Light-tight body for a laboratory detector's flow cell and two grating monochromators, 1,000 a year, loaded by little but its parts' weight. In mm from case front (x), middle (y, left positive) and its underside (z), light at z 40 passes slit (289.6,−49), mirror (231,−49), grating (331,51) and slit (131,51) to the cell (86,51), then slit (86,6), grating (86,−94) and slit (156.7,−23.3); nothing is adjustable, and 0.1° of lean on a 200 mm arm shifts the image 0.7 mm on a 10 mm slit. Each grating turns in two 13 mm flanged bearings with a motor 64.5 mm away, the 48 mm wide cell body slides in from the front to x 121 and may leak towards a 6 mm drain at (62,31), the lamp unit seats at y −109 on 4 mm dowels at x 354, z 11/51, M4 legs stand at (70,−107), (145,76), (346,74), (330,−102.5), and a lid closes the top. A splitter at (166,51) sends some light to a slit at (166,86) with a 10 mm photodiode behind it, a filter stands at (86,−25) and a photomultiplier at (174.4,−5.6). A 16 mm lens tube enters at the first slit, M4 thumb screws hold the cell at y 10.5, z 34.8 and the lamp unit at x 341, z 31, an M4 ball plunger at x 86, z 40 presses on the cell body, and the cell's switch is screwed under the floor at (58,−1.2).

With no adjusters, every optic depends on how true its seat is, so one stiff body carries them all. Milling it from solid would start from 316 × 218 × 62 mm × 2.7 g/cm³ = 11.5 kg, most of it chips, and bolted plates could leak light at each joint. It is sand cast in A356 with 1.5° draft and 2 mm of stock, then milled and painted black against stray light, with the bores, threads, cell bay, the arm's outer face and the spots under the slits' and optics' feet masked. The rest of the seats is painted too, as bare metal there would scatter light.

The floor is 9 mm thick and milled to 7 mm at the seats, so slits and mirror stand on one plane. The switch's screw holes are cut with a bottoming tap to 6.5 mm and end 8 mm up from below: tapped to 7 mm and drilled 3 mm further like the lid's, the one at (63.2,−12.3) would run 10.5 mm up and break through the 9 mm floor into the emission chamber. Their screws need 16 − 10.3 (switch) = 5.7 mm of thread. The slits' screws plug their through holes with 6 − 0.5 = 5.5 mm. Walls mostly 7 to 10 mm thick at the rim part the two light paths and take the lid's screws.

Each pair of bearings shares one straight 12.99 mm bore through a 13 mm high boss, which keeps the grating's axis upright.

The cell bay is 48.2 mm wide, 0.2 mm more than the body. Its 7.5 mm corners admit a stout cutter to the 55 mm depth. A sump 2 mm below the bay's floor leads leaks to the drain. An arm of the casting carries the lamp unit.

CAD program (CadQuery, mm):

```python
"""Optical housing."""

from math import asin, cos, degrees, radians, sin, sqrt, tan
import cadquery as cq

SIDES = (-1, 1)
CLEAR = {3: 3.4, 4: 4.5}  # clearance holes, by thread
DEPTH = 500
HALF = 130
FOOT_H = 10
FRAME_T = 1.2
FRONT = 47  # face of the chassis' front wall
DECK = FOOT_H + FRAME_T
LEG_H = 60
BASE = DECK + LEG_H  # heights of the housing count from here
FLOOR, SEAT, BOSS_H, BEAM, RIM = 9, 7, 13, 40, 62


def pos(x, y, turn=0):
    """The place at a point of the floor plan, turned about z."""
    return cq.Location(cq.Vector(x, y, 0), cq.Vector(0, 0, 1), turn)


def xy(place):
    return place.toTuple()[0][:2]


CELL, RELAY = (86, 51), 45  # cell to slit
EX_ARM, EM_ARM, DEVIATION = 200, 100, 45  # 600 and 1200 lines/mm: 8.3 nm/mm on both sides
LAMP = (412, -49)
EX_PIVOT, EM_PIVOT = (CELL[0] + RELAY + EX_ARM, CELL[1]), (CELL[0], CELL[1] - RELAY - EM_ARM)
FOLD_ARM = (CELL[1] - LAMP[1]) / sin(radians(DEVIATION))
FOLD = (EX_PIVOT[0] - FOLD_ARM * cos(radians(DEVIATION)), LAMP[1])
ENTRY = (FOLD[0] + EX_ARM - FOLD_ARM, LAMP[1])
SPLITTER, FILTER = (CELL[0] + RELAY + 35, CELL[1]), (CELL[0], -25)
EM_OUT = pos(*EM_PIVOT, 90 - DEVIATION)
DRIVES = [pos(*EX_PIVOT, 180 + DEVIATION / 2), pos(*EM_PIVOT, 90 - DEVIATION / 2)]  # x bisects the beams
MONITOR_Y = SPLITTER[1] + SPLITTER[0] - CELL[0] - RELAY  # the monitor's slit is the exit slit's mirror image, and passes the same band
SLITS = [pos(*ENTRY, 180), pos(CELL[0] + RELAY, CELL[1]), pos(CELL[0], CELL[1] - RELAY, 270), EM_OUT * pos(EM_ARM, 0, 180),
         pos(SPLITTER[0], MONITOR_Y, 270)]
MIRROR_T = 3
PLATE_T = 1
OPTICS = [pos(*FOLD, 180 + DEVIATION / 2) * pos(MIRROR_T, 0), pos(*SPLITTER, 225) * pos(PLATE_T, 0), pos(*FILTER, 90)]
FOOT_HOLES = [(9, s * 6) for s in SIDES]
MOUNT_SCREW, MOUNT_PINS, DOWEL_D = (9, 0), [(9, s * 7.5) for s in SIDES], 3
FACE = FRONT + FRAME_T
OUTLINE = [(46.5, -122), (113, -122), (198, -37), (198, -80), (299, -80), (299, -34), (362, 29), (362, 90), (200, 90), (194, 96), (131, 96), (111, 76), (46.5, 76)]
ARM_X, ARM_Y = (310, 362), (-109, -96)  # an arm of the casting carries the lamp unit on its milled outer face
CHAMBERS = [[(132, 25), (205, 25), (205, -73), (288.6, -73), (288.6, -34.4), (355, 32), (355, 83), (132, 83)],  # excitation
            [(58, 5), (58, -115), (110, -115), (178.5, -46.5), (127, 5)],  # emission
            [(127, 18), (185, -40), (198, -27), (198, 18)],
            [(30, 20), (119, 20), (119, 64), (30, 64)]]  # cell bay
CAST_DRAFT, STOCK, CORNER = 1.5, 2, 7.5
ARM = [(279, -80), (ARM_X[0], ARM_Y[0] - STOCK), (ARM_X[1], ARM_Y[0] - STOCK), (ARM_X[1], ARM_Y[1]), (315, ARM_Y[1])]
BAY_X, BAY_Y = 121, (18, 66.2)
BAY = (pos(BAY_X - 50, sum(BAY_Y) / 2), 100, BAY_Y[1] - BAY_Y[0])  # place, length, width
SUMP, DRAIN, DRAIN_D = (pos(77, 39.5), (46, 33), 5), (62, 31), 6
NOTCH_W, NOTCH_L, NOTCH_Z = 12, 26, BEAM - 8
LEGS = [(70, -107), (145, 76), (346, 74), (330, sum(ARM_Y) / 2)]
LID_SCREWS = [(53.5, -100), (53.5, -30), (60, 71), (126, 78), (240, 86.5), (358.5, 74), (332, 4), (294, -70), (230, -76.5), (201.5, 21.5), (150, -80), (125, 11)]
TUBE_LOCK, MONITOR_LOCK = (294.5, LAMP[1]), (SPLITTER[0], MONITOR_Y + 5.5)
TUBE_SEAT = 16
MONITOR_D = 10
MODULE = 0.5
SECTOR_TEETH = 240
PINION_TEETH = 18
TOOTH = 360 / SECTOR_TEETH
SECTOR = (-27.5 * TOOTH, 3.5 * TOOTH)  # edges, from the grating's normal
SWING, PARKED = (-1.5, 36.75), 6  # 0 is the zero order and home; 850 nm of excitation is at 16, 900 nm of emission at 36
PITCH_R, CENTRES = MODULE * SECTOR_TEETH / 2, MODULE * (SECTOR_TEETH + PINION_TEETH) / 2
BEARING = (6, 13, 5)
SECTOR_Z = 18.5
MOTOR_PILOT = 22
MOTOR_SCREWS = [(CENTRES + a * 15.5, b * 15.5) for a in SIDES for b in SIDES]  # NEMA 17
STOP_R, STOP_D = 48, 4
STOPS = [pos(0, 0, a + e + s * degrees(asin(STOP_D / 2 / STOP_R))) * pos(STOP_R, 0) for a, e, s in zip(SWING, SECTOR, SIDES)]
SENSOR, SENSOR_SCREW, SENSOR_STUB = pos(0, 0, SECTOR[0]) * pos(PITCH_R, 0), (1, 12), 10
EAR = pos(0, 0, 72) * pos(19, 0)
POST_PIN = 3
HOOK_H = 4.5
RETURN_SPAN = 42
EAR_HOOK = (*xy(pos(0, 0, PARKED) * EAR), SECTOR_Z - HOOK_H)
ANCHOR = (EAR_HOOK[0] + sqrt(RETURN_SPAN**2 - (28 - EAR_HOOK[1]) ** 2 - (FLOOR + HOOK_H - EAR_HOOK[2]) ** 2), 28)
THUMB = (10.5, 106)
BALL_M = 4
CELL_SWITCH = (58, -1.2)
CELL_SWITCH_SCREWS = [(CELL_SWITCH[0] + s * 5.15, CELL_SWITCH[1] - s * 11.1) for s in SIDES]
STAGE_THUMB, STAGE_PINS = (341, BASE + RIM / 2), [(354, BASE + RIM / 2 + s * 20) for s in SIDES]
HOUSE_X = 366


def rounded(corners, r):
    """A polygon with all its corners rounded."""
    return cq.Sketch().polygon([*corners, corners[0]]).vertices().fillet(r)


def pegs(plane, origin, d, length, points=((0, 0),)):
    return cq.Workplane(plane, origin=origin).pushPoints(list(points)).circle(d / 2).extrude(length)


def drilled(plane, points, d, depth, core, further=3):
    """Blind holes that end in the drill's point, tapped to depth and drilled further."""
    r, end = core / 2, depth + further
    profile = [(0, 0), (d / 2, 0), (d / 2, depth), (r, depth), (r, end), (0, end + r * tan(radians(20)))]
    tool = cq.Workplane("XZ").polyline(profile).close().revolve(360, (0, 0, 0), (0, 1, 0)).val()
    return cq.Workplane(plane).pushPoints(points).eachpoint(lambda loc: tool.moved(loc), True)


def pocket(place, length, width, z):
    return (
        cq.Workplane(cq.Plane(place))
        .workplane(offset=z)
        .box(length, width, RIM, centered=(True, True, False))
        .edges("|Z")
        .fillet(CORNER)
    )


SEATS = ([(p * pos(11, 0), 22, 42) for p in SLITS] + [(p * pos(7, 0), 22, 30) for p in OPTICS]
         + [(d * pos(CENTRES, 0), 46, 46) for d in DRIVES] + [(d * SENSOR * pos(1, 5), 20, 30) for d in DRIVES])  # milled flats: place, length, width
NOTCHES = [p * pos(-6, 0) for p in SLITS[1:4]]
BRACKET_SCREWS = [p * pos(*MOUNT_SCREW) for p in OPTICS]
SLIT_SCREWS = [p * pos(*h) for p in SLITS for h in FOOT_HOLES]
SENSOR_SCREWS = [d * SENSOR * pos(*SENSOR_SCREW) for d in DRIVES]
FLOOR_HOLES = {"motor screw": ([xy(d * pos(*p)) for d in DRIVES for p in MOTOR_SCREWS], CLEAR[3]), "motor pilot": ([xy(d * pos(CENTRES, 0)) for d in DRIVES], MOTOR_PILOT + 0.05),
               "bearing": ([EX_PIVOT, EM_PIVOT], BEARING[1] - 0.01), "sensor": ([xy(d * SENSOR) for d in DRIVES], SENSOR_STUB),
               "stop pin": ([xy(d * p) for d in DRIVES for p in STOPS], STOP_D - 0.02), "spring post": ([xy(d * pos(*ANCHOR)) for d in DRIVES], POST_PIN),
               "drain": ([DRAIN], DRAIN_D + 0.1), "leg": (LEGS[:3], 4), "dowel": ([xy(p * pos(*h)) for p in OPTICS for h in MOUNT_PINS], DOWEL_D - 0.02),
               "bracket screw": ([xy(p) for p in BRACKET_SCREWS + SLIT_SCREWS + SENSOR_SCREWS], 3)}


def housing_casting():
    """As cast, with stock on the bosses and the arm."""
    body = (
        cq.Workplane("XY", origin=(0, 0, RIM))
        .placeSketch(rounded([*OUTLINE[:4], *ARM, *OUTLINE[4:]], 5))
        .extrude(-RIM, taper=-CAST_DRAFT)
    )
    for corners in CHAMBERS:
        chamber = (
            cq.Workplane("XY", origin=(0, 0, RIM + STOCK))
            .placeSketch(rounded(corners, 6))
            .extrude(-(RIM + STOCK - FLOOR), taper=CAST_DRAFT)
            .faces("<Z")
            .edges()
            .fillet(3)
        )
        body = body.cut(chamber)
    for x, y in (EX_PIVOT, EM_PIVOT):
        boss = cq.Solid.makeCone(11.5, 11, BOSS_H + STOCK - FLOOR, cq.Vector(x, y, FLOOR))
        body = body.union(cq.Workplane(obj=boss))
    return body.edges().filter(lambda e: e.geomType() == "CIRCLE" and abs(e.radius() - 11.5) < 0.01).fillet(2.5)


part = housing_casting()
part = part.intersect(cq.Workplane("XY", origin=(FACE, 0, 0)).box(DEPTH - FACE, 2 * HALF, RIM, centered=(False, True, False)))
part = part.cut(
    cq.Workplane("XY", origin=(ARM_X[0] - 15, -HALF, 0)).box(HOUSE_X - ARM_X[0] + 15, ARM_Y[0] + HALF, RIM, centered=False)
)
part = part.cut(pegs("XY", (0, 0, BOSS_H), 24, STOCK, [EX_PIVOT, EM_PIVOT]))

for place, length, width in [*SEATS, BAY]:
    part = part.cut(pocket(place, length, width, SEAT))
part = part.cut(pocket(SUMP[0], *SUMP[1], SUMP[2]))
for place in NOTCHES:
    notch = (
        cq.Workplane(cq.Plane(place))
        .workplane(offset=NOTCH_Z)
        .box(NOTCH_L - NOTCH_W + 2, NOTCH_W, RIM, centered=(True, True, False))
    )
    part = part.cut(notch)

for points, d in FLOOR_HOLES.values():
    part = part.cut(pegs("XY", (0, 0, 0), d, BOSS_H, points))

rim_down = cq.Plane((0, 0, RIM), (1, 0, 0), (0, 0, -1))  # its y runs along -y
part = part.cut(drilled(rim_down, [(x, -y) for x, y in LID_SCREWS], 3, 7, 2.5))
part = part.cut(drilled("XY", [LEGS[3]], 4, 9, 3.3))
part = part.cut(drilled("XY", CELL_SWITCH_SCREWS, 3, 6.5, 2.5, 1))  # bottoming tap: one hole lies under the emission chamber
for points, d in ((STAGE_PINS, STOP_D - 0.02), ([STAGE_THUMB], 4)):
    part = part.cut(pegs("ZX", (0, ARM_Y[0], 0), d, 20, [(z - BASE, x) for x, z in points]))
front = cq.Plane((FACE, 0, 0), (0, 1, 0), (1, 0, 0))
part = part.cut(drilled(front, [(THUMB[0], THUMB[1] - BASE)], 4, 9, 3.3))
part = part.cut(pegs("YZ", (ENTRY[0], LAMP[1], BEAM), TUBE_SEAT, 12))
part = part.cut(pegs("ZX", (SPLITTER[0], MONITOR_Y, BEAM), MONITOR_D, 12))
part = part.cut(pegs("ZX", (CELL[0], BAY_Y[1], BEAM), BALL_M, 12))
part = part.cut(pegs("XY", (0, 0, BEAM), 3, RIM, [TUBE_LOCK, MONITOR_LOCK]))

result = part
```
